The long side wall of an optical table's top is a steel channel, and rings when knocked. This part must take that ringing out.

- Wall: 2 mm steel, 1486 mm long and 188 mm high, with 14 mm flanges turned inwards at top and bottom. Only its inner face is free.
- At each end, the last 1 mm of that face is glued to the neighbouring side wall, with a bead of epoxy beside it. Both must stay clear.
- The table's core begins 17 mm behind the inner face, and may not be touched.
- The space is sealed for good once the top is bonded, so nothing may rust, creep or come loose at 10 to 40 °C.
- 600 a year, at very low cost.

A layer that only stretches with the wall has to be thick to damp steel. A thin lossy adhesive does more if a stiff sheet holds its far side: when the wall flexes, the adhesive is sheared between the two and turns the motion into heat. This part is that stiff sheet.

Steel is the cheap stiff choice. I take 0.8 mm galvanised sheet, which needs no painting before it is sealed in, and laser cut it as a plain rectangle with no tool to pay for.

It is 1426 × 110 mm. That covers more than half of the wall's face, passes easily between the flanges, and stays clear of both bends so that it lies flat. Each end stops 30 mm short of the wall's, which leaves the corner joints free for glue. At this thickness some 16 mm remains to the core. How much damping it gives is to be tested on a finished top.

CAD program (CadQuery, mm):

```python
"""Long damper."""

import cadquery as cq

LENGTH = 1500
COVER_T = 1
COVER_INSET = 5
DAMPER_T, DAMPER_H, DAMPER_END = 0.8, 110, 30
WALL_X = LENGTH / 2 - COVER_INSET - COVER_T
LONG_WALL = 2 * (WALL_X - COVER_T)

result = cq.Workplane("XY").box(
    LONG_WALL - 2 * DAMPER_END, DAMPER_H, DAMPER_T, centered=(True, True, False)
)
```
